- Covers and backs up a thin plastic sealing ring in the seam of a turning robot joint.
- Datum: the edge of the first rim, on the joint's axis.
- Seam: 7.5 mm wide, between two rims of 115 mm diameter that turn against each other, ±175° at up to 150°/s.
- Sealing ring: 113.6 mm outside when fitted. The part must press it inward all round and stay on it.
- It may drag on neither rim.
- It has to go on over a 115 mm rim after the joint is assembled, and come off for service.
- Greenhouse air: humid, 0 to 45 °C, daylight.
- Volume: 900 a year.

An elastic band needs no fastener and can be rolled aside to reach the seam. Its 112.6 mm bore is 1 mm smaller than the ring, a stretch of 0.9% that keeps it pressed on. Passing over the 115 mm rim stretches it 2.1%, which rubber bears easily.

The width is 6.7 mm in a 7.5 mm seam. That leaves 0.4 mm at each edge, so the turning rim doesn't pull at the band. The wall is 1.3 mm.

EPDM stands damp air and daylight. The section is a plain rectangle, so I cut the bands from extruded hose: no mould is needed, and the only dimension set in cutting is the width. The hose must be cured on a mandrel and its bore held to ±0.5 mm, which keeps at least half of the 1 mm grip. Cured free, a hose this wide and thin can come out more than 1 mm too large, and the band would sit loose.

CAD program (FreeCAD, mm):

```python
"""Large band. z runs along the joint's axis, from the first rim toward the second; the first rim's edge lies at z = -72."""

import FreeCAD as App
import Part
from FreeCAD import Vector

RING_T = 0.8
BAND_GRIP = 1               # by which a rubber band, unstretched, is smaller than its seat
BAND_PLAY = 0.4             # from each edge of a joint's band to the rim beside it

nose_d = 115
seam = 72
nose_ring_z = -64.5
land_d = nose_d - 3


def sleeve(bore, d, z0, z1):
    outside = Part.makeCylinder(d / 2, z1 - z0, Vector(0, 0, z0))
    inside = Part.makeCylinder(bore / 2, z1 - z0 + 2, Vector(0, 0, z0 - 1))
    return outside.cut(inside)


# It covers the sliding ring and backs it up, and touches neither rim.
ring = sleeve(land_d + 2 * RING_T - BAND_GRIP, nose_d + 0.2, BAND_PLAY - seam, nose_ring_z - BAND_PLAY)

result = ring
Part.show(result)
```
